One rocking shaft per switch, 3,000 a year, passes the force of an operating rod at the right to two arms that move the blades. Positions count from the middle pole, right positive: 2.66 mm thick brackets with 13 mm bores carry the shaft at ±121.5 mm, the arms turn with it at -45.8 and +39.2 mm and take about 385 N each, and a crank 4.76 mm thick turns with it at 183.7 mm, driven by a rod whose 670 N acts at 180 mm. It turns about 87° at most five times an hour, indoors, and must not drift sideways out of its brackets.

Bending decides the diameter. The rod acts 180 - 121.5 = 58.5 mm outside the right bracket, so a 12.7 mm bar sees 32 x 670 x 58.5/(π x 12.7³) = 195 MPa there. S355 leaves a margin of 1.8 to yield; S235 would leave 1.2.

The shaft is plain stock bar, 315.6 mm long, so arms and crank slide on from the ends and are welded in place. S355 welds well. In the 13 mm bracket bores it has 0.3 mm of play.

The only turned feature besides the 0.5 mm end chamfers is a groove for a 9 mm retaining clip, just outside the left bracket. That stub carries no bending. The same groove outside the right bracket would see 32 x 670 x 57/(π x 9³) = 534 MPa and yield, so on that side a welded washer locates the shaft. The whole is zinc-plated after welding.

The model, in CadQuery:

```python
"""Shaft."""

import cadquery as cq

LOOSE = 0.3
SHAFT_D, SHAFT_LEFT = 12.7, -130
CLIP_D = 9
CLIP_T = 1.1
BRACKET_X = 121.5
BRACKET_T = 2.66
CRANK_T = 4.76
DRIVE_X = 180
FORK_GAP = 12.5
CRANK_X = DRIVE_X + (FORK_GAP - CRANK_T - LOOSE) / 2
SHAFT_RIGHT = CRANK_X + CRANK_T / 2 - 0.5
CLIP_X = BRACKET_X + BRACKET_T / 2 + LOOSE

shaft = (
    cq.Workplane("XY", origin=(0, 0, SHAFT_LEFT))
    .circle(SHAFT_D / 2)
    .extrude(SHAFT_RIGHT - SHAFT_LEFT)
    .edges("%CIRCLE")
    .chamfer(0.5)
)

# groove for a DIN 6799 clip, at the end that carries no load
groove = (
    cq.Workplane("XY", origin=(0, 0, -CLIP_X))
    .circle(SHAFT_D)
    .circle(CLIP_D / 2)
    .extrude(-(CLIP_T + 0.05))
)

result = shaft.cut(groove)
```
